Cover the wiring of a 220 V motor with a lid that electricians can remove. Its rim meets a base of 67 × 49 mm; heights here run from that rim. Four M3 × 25 screws on 57 × 38 mm reach threads that lie 1 to 6 mm below the rim. The lid must land on four stops at (±29, ±9), so that the seal round the rim is not crushed.

Inside, wire loops rise to 20 mm. The supply cable enters at one short end, 10 mm above the rim, through a rubber grommet. This needs a 13 mm hole in a wall 3 mm thick and a flat, upright face for its 17 mm flange. The closed box must reach IP54 and resist fire. There must be a place for a name label, 10 × 25 mm. 6,000 are made a year.

The wire loops at 20 mm set the height: with a 2.2 mm roof, the lid is 24 mm high and leaves nearly 2 mm above them. It is moulded in flame-retardant polycarbonate.

The sides lean by 2.5° to leave the mould. Over a 17 mm flange that is 0.7 mm, enough to spoil the grommet's seal. A 22 mm boss therefore gives it an upright face, and the wall is made 3 mm thick there. The hole lies across the mould's pull and needs a slide.

Recesses 4 mm deep at the corners bring the screw heads down to 20 mm, so a 25 mm screw reaches 5 mm below the rim. Columns under them carry the clamping force. Ribs inside the end walls come down onto the four stops.

The top edges have 4 mm bevels. A panel of 12 × 27 mm, sunk 0.4 mm, takes the label. Its sides slope at 50° from upright and leave a floor of 11 × 26 mm, on which a label of 10 × 25 mm lies flat. A panel of 10.5 × 25.5 mm would leave a floor of only 9.5 × 24.5 mm, 0.5 mm too small each way.

The model, in build123d:

```python
"""Terminal lid."""

import math
from functools import cache
from build123d import *

DRAFT, CORE_DRAFT = 0.5, 2  # degrees, for long walls and short recesses
CLEAR = {3: 3.4, 4: 4.5, 6: 6.6}
BOX_L = 67
BOX_W = 49
BOX_H = 38
BOX_SPLIT = 14
BOX_WALL = 2.2
BOX_R = 1.5
LID_DRAFT, LID_BEVEL, LID_SCREWS, LID_RECESS, LID_RECESS_R = 2.5, 4, (57, 38), 4, 4.5
PANEL_L, PANEL_W, PANEL_R, PANEL_DEPTH = 12, 27, 1.5, 0.4  # the sloping sides leave a floor of 11 x 26 for the label
ENTRY_Z, ENTRY_HOLE, ENTRY_BOSS_D, ENTRY_WALL = 24, 13, 22, 3
ENTRY_D = 17
STOP_AT, STOP_L, STOP_W = (29, 9), 2, 1.5  # the lid lands on four ribs
COLUMN_D = 7.6
CORNERS = [(1, 1), (-1, 1), (-1, -1), (1, -1)]
LID_HOLES = [(i * LID_SCREWS[0] / 2, j * LID_SCREWS[1] / 2) for i, j in CORNERS]
LID_STOPS = [(i * STOP_AT[0], j * STOP_AT[1]) for i, j in CORNERS]


def chamfered(outline):
    """A turned outline as (radius, place) points, with its chamfers cut."""
    corners = [Vector(corner[0] / 2, corner[1]) for corner in outline]
    points = []
    for k, corner in enumerate(corners):
        if len(outline[k]) == 3:
            points += [corner + (corners[n % len(corners)] - corner).normalized() * outline[k][2] for n in (k - 1, k + 1)]
        else:
            points.append(corner)
    return [(point.X, point.Y) for point in points]


def half_section(outline, plane=Plane.XY):
    """The sketch to revolve about that plane's normal."""
    with BuildSketch(Plane(plane.origin, plane.x_dir, -plane.y_dir)) as sketch:
        Polygon(*chamfered(outline), align=None)
    return sketch.sketch


def inside(outline, plane=Plane.XY):
    """The sketch between an outline and its axis: a shaft, or what a boring tool takes."""
    return half_section([(0, outline[0][1]), *outline, (0, outline[-1][1])], plane)


@cache
def round_cut(*outline):
    """A round tool along z, to be placed at each hole."""
    with BuildPart() as tool:
        revolve(inside(outline), Axis.Z)
    return tool.part


def stop_ribs():
    """The plan of the ribs that run from the lid's stops into the end walls."""
    with BuildSketch() as sketch:
        with Locations([(x + math.copysign(STOP_L / 2, x), y) for x, y in LID_STOPS]):
            Rectangle(2 * STOP_L, STOP_W)
    return sketch.sketch


def lid_form(inset):
    """The lid's drafted and bevelled block; with an inset, the room inside it."""
    with BuildPart() as form:
        with BuildSketch():
            Rectangle(BOX_L - 2 * inset, BOX_W - 2 * inset)
        extrude(amount=BOX_H - BOX_SPLIT - inset, taper=LID_DRAFT)
        chamfer(form.edges().group_by(Axis.Z)[-1], LID_BEVEL - 0.6 * inset)
        if not inset:
            fillet(form.edges().filter_by(lambda edge: edge.length > 2 * LID_BEVEL and abs(edge.tangent_at().Z) > 0.9), BOX_R)
    return form.part


def lid_corners(reach, radius):
    with BuildSketch() as sketch:
        with Locations([(x + math.copysign(BOX_W / 4 - reach, x), y + math.copysign(BOX_W / 4 - reach, y)) for x, y in LID_HOLES]):
            RectangleRounded(BOX_W / 2, BOX_W / 2, radius)
    return sketch.sketch


@cache
def lid_room():
    """What the mould's core forms in the lid."""
    ledge, wall_x = BOX_H - BOX_SPLIT - LID_BEVEL - BOX_WALL, ENTRY_WALL - BOX_L / 2
    with BuildPart() as room:
        add(lid_form(BOX_WALL))
        extrude(lid_corners(COLUMN_D / 2 - 0.4, COLUMN_D / 2 - 0.4), ledge, taper=-2 * DRAFT, mode=Mode.SUBTRACT)
        with BuildSketch(Plane.XY.offset(ledge)):
            add(lid_corners(LID_RECESS + BOX_WALL - 0.4, LID_RECESS_R + BOX_WALL - 0.4))
        extrude(amount=2 * LID_BEVEL, taper=-CORE_DRAFT, mode=Mode.SUBTRACT)
        with BuildSketch(), Locations((wall_x, 0)):
            Rectangle(ENTRY_WALL, ENTRY_D + 2, align=(Align.MAX, Align.CENTER))
        extrude(amount=ledge, taper=-DRAFT, mode=Mode.SUBTRACT)
        extrude(stop_ribs(), BOX_H - BOX_SPLIT, taper=-DRAFT, mode=Mode.SUBTRACT)
    return room.part


@cache
def lid_block():
    """The lid's outside, with screw recesses, name panel and the boss for the cable entry."""
    height, entry = BOX_H - BOX_SPLIT, ENTRY_Z - BOX_SPLIT
    with BuildPart() as block:
        add(lid_form(0))
        with BuildSketch(Plane.YZ.offset(-BOX_L / 2)):
            with Locations((0, entry)):
                Circle(ENTRY_BOSS_D / 2)
            Polygon((-ENTRY_BOSS_D / 2 - 0.5, 0), (ENTRY_BOSS_D / 2 + 0.5, 0), (ENTRY_BOSS_D / 2 - 0.05, entry + 1), (0.05 - ENTRY_BOSS_D / 2, entry + 1), align=None)
        extrude(amount=ENTRY_WALL + 1)
        split(bisect_by=Plane.XY, keep=Keep.TOP)
        with BuildSketch(Plane.XY.offset(height - LID_BEVEL)):
            add(lid_corners(LID_RECESS, LID_RECESS_R))
        extrude(amount=LID_BEVEL, taper=-CORE_DRAFT, mode=Mode.SUBTRACT)
        with BuildSketch(Plane.XY.offset(height)):
            RectangleRounded(PANEL_L, PANEL_W, PANEL_R)
        extrude(amount=-PANEL_DEPTH, taper=50, mode=Mode.SUBTRACT)
    return block.part


def lid_hole():
    return round_cut((CLEAR[3] + 0.4, 0), (CLEAR[3], BOX_H - BOX_SPLIT - LID_BEVEL))


with BuildPart() as lid:
    add(lid_block())
    add(lid_room(), mode=Mode.SUBTRACT)
    with Locations(LID_HOLES):
        add(lid_hole(), mode=Mode.SUBTRACT)
    with Locations((-BOX_L / 2, 0, ENTRY_Z - BOX_SPLIT)):
        Cylinder(ENTRY_HOLE / 2, 3 * ENTRY_WALL, rotation=(0, 90, 0), mode=Mode.SUBTRACT)

result = lid.part
```
